A robot's turret turns on a fixed base, and its cables pass down through the gear room on the centre line. A fixed tube must separate grease from cables.

Heights are from the shoulder in the base on which the tube stands.

- Base: bore 60 mm, from 0 to 18 mm; below the shoulder it narrows to 52 mm.
- Around the tube: a reducer input with a 64 mm hole, turning at up to 675 rpm.
- Above: a lip seal for a 60 mm shaft, at 146 to 154 mm. It turns with the turret through ±160°, at 110°/s, and is fitted over the tube from above.
- Inside: a plastic liner of 51.4 mm diameter, turning with the turret. Its wider head begins at 171 mm.
- The tube carries no load but seal friction and must stay put without service.
- 300 a year.

The seal and the liner leave about 4 mm for the wall, and the outside must serve as a seal track. Steel C45 turned from tube does both.

The outside is 60.08 mm from the foot up to the seal's lead-in. In the 60 mm bore that is a press fit of 0.08 mm over 18 mm, which holds against seal friction without a screw or flange. It also leaves almost 2 mm to the spinning reducer input. One diameter for press fit and seal needs no step.

The 52 mm bore continues the opening in the base and leaves 0.3 mm round the liner.

A length of 166 mm carries the tube 12 mm past the seal, and ends 5 mm below the liner's head. All edges but the upper outer one have 1 mm chamfers: the lower outer one leads the tube into its bore, and the upper inner one leads in the liner. At the upper outer edge such a chamfer would be too small and too steep for the seal. It would start at 58.08 mm and 45°, but the lip of a seal for a 60 mm shaft needs a start at 56 mm or less and a slope of 15 to 30°, or it can fold or be cut as it is pushed on. This edge is therefore a smooth cone, 2.1 mm deep and 5 mm long: it starts at 55.88 mm with a slope of 23°, and ends 7 mm above the seal.

The model, in FreeCAD:

```python
"""Cable tube."""

import FreeCAD as App
import Part
from FreeCAD import Vector

# diameter, height
outside = (60.08, 166)
inside = (52, 166)
edge = 1
# The cone that leads in the seal. mouth, floor: (diameter, z)
SEAL_LEAD_IN = ((60.08, 161), (55.88, 166))

r_out = outside[0] / 2
r_in = inside[0] / 2
height = outside[1]
(mouth, z_mouth), (floor, z_floor) = SEAL_LEAD_IN

# Half section (radius, height), from the bottom up the outside and down the bore
points = [
    (r_out - edge, 0),
    (r_out, edge),
    (mouth / 2, z_mouth),
    (floor / 2, z_floor),
    (r_in + edge, height),
    (r_in, height - edge),
    (r_in, edge),
    (r_in + edge, 0),
]
section = [Vector(r, 0, z) for r, z in points]
face = Part.Face(Part.makePolygon(section + section[:1]))

result = face.revolve(Vector(0, 0, 0), Vector(0, 0, 1), 360)
Part.show(result)
```
